- In a robot's undercarriage, a coil spring resists a rising wheel carrier. This part sits under the spring and passes its force on.
- Datum: the shoulder of a fixed upright steel pillar. The shoulder is 16 mm in diameter; above it the pillar is a 12 mm guide.
- A fixed disc, 28 mm in diameter, closes the top, 35 mm above the datum.
- Spring: 20 mm inside, 24 mm outside, 32 mm long when fitted at rest. It presses with 61 N.
- A rubber ring, 28 mm outside and 16.5 mm inside, is glued underneath and meets the carrier.
- Travel: 8.6 mm upward, then a firm stop that takes 600 N without crushing the spring.
- No regular lubrication. Make two a year.

It slides dry on a steel pillar, so I turn it from brass, which runs on steel without seizing and cuts cleanly from bar.

A flange 28 mm in diameter and 3 mm thick carries the spring above and the rubber ring below. The 12.1 mm bore runs on the 12 mm guide, and the flange rests on the 16 mm shoulder.

A tube does the other two jobs. At 18 mm outside it guides the spring with 1 mm to spare all round. Its length sets the stop: 35 − 8.6 = 26.4 mm over all, so its end meets the disc after exactly the travel asked for. The spring is then still 23.4 mm long.

Less its 0.5 mm chamfers, the tube's end is a ring from 13.1 to 17 mm in diameter, or 92 mm². The 600 N give 6.5 MPa there. The long bore also keeps the seat from tilting when the carrier pushes off centre.

CAD program (FreeCAD, mm):

```python
"""Spring seat. The rubber ring, its buffer, is glued under it. Its tube guides the spring, and ends the travel on the stop disc."""

import FreeCAD as App
import Part
from FreeCAD import Vector

CHAMFER = 0.5
BUFFER_GAP = 9
BUFFER_D = 28
SPRING_L = 32
SEAT_T, SEAT_TUBE_D, SEAT_BORE, SEAT_CLEAR = 3, 18, 12.1, 0.4
SEAT_TRAVEL = BUFFER_GAP - SEAT_CLEAR
SEAT_L = SEAT_T + SPRING_L - SEAT_TRAVEL

seat = Part.makeCylinder(BUFFER_D / 2, SEAT_T)
seat = seat.fuse(Part.makeCylinder(SEAT_TUBE_D / 2, SEAT_L)).removeSplitter()
seat = seat.cut(Part.makeCylinder(SEAT_BORE / 2, SEAT_L + 2, Vector(0, 0, -1)))
rims = [
    e for e in seat.Edges
    if isinstance(e.Curve, Part.Circle)
    and (abs(e.CenterOfMass.z) < 1e-4 or abs(e.CenterOfMass.z - SEAT_L) < 1e-4)
]
seat = seat.makeChamfer(CHAMFER, rims)

result = seat
Part.show(result)
```
